Three hinges carry each door of an air shower. They are screwed to a cabinet post of 1.21 mm stainless sheet, too thin to hold the threads. This part backs the post behind one hinge. Datum: the pin's axis and the hinge's mid-height; distances run back from the pin along the post, and down.
- Three M5 × 12 screws at (18, 13), (34, 33) and (18, 53). They pass through a 4.5 mm hinge leaf and the post.
- The hinge leaf ends 43 mm back and 63 mm down.
- Inside, the post is flat from 12.2 mm back. Other nuts begin 67 mm back.
- Worst load: someone pulls hard on a fully open door. The closer's arms then put up to 3.1 kN on the leaf. Assume the top hinge takes it all, at the pin, pulling away from the post.
- The inside of the post is hard to reach once the cabinet is built.
- 1800 a year.

The pull acts at the pin, outside the screws, so it pries the hinge off the post. About the hinge leaf's far edge, the two near screws each take up to 3100 × 43 / (2 × 25) = 2670 N.

A 4.76 mm plate of stainless 304 gives an M5 thread almost six turns. The thread's shear area is about π × 5 × 4.76 × 0.75 = 56 mm², so the stress is 48 MPa. Threads in the post's 1.21 mm alone would see about 190 MPa, beyond the roughly 120 MPa at which this steel yields in shear.

The plate is laser cut, tapped and welded inside the post, so no loose nut has to be held there. The 12 mm screws pass 10.5 mm of metal and use the whole thread.

It measures 29 × 66 mm. One edge lies 13 mm behind the pin, 0.8 mm clear of the post's bend, so the plate sits flat. It covers all three screws and ends 1 mm short of the hinge leaf's far edge.

The model, in FreeCAD:

```python
"""Hinge plate. x = 0 is the post's inner face; y runs back from the pin, and z up from the hinge's mid-height."""

import FreeCAD as App
import Part
from FreeCAD import Vector

BACKING = 4.76
KNUCKLE_L = 64
HINGE_SCREWS = [(18, 13), (34, 33), (18, 53)]
HINGE_PLATE_Y = (13, 42)


def make_hinge_plate():
    height = KNUCKLE_L + 2
    plate = Part.makeBox(BACKING, HINGE_PLATE_Y[1] - HINGE_PLATE_Y[0], height,
                         Vector(0, HINGE_PLATE_Y[0], -height))
    holes = [Part.makeCylinder(5 / 2, BACKING + 2, Vector(-1, y, -drop), Vector(1, 0, 0))
             for y, drop in HINGE_SCREWS]
    return plate.cut(holes)


result = make_hinge_plate()
Part.show(result)
```
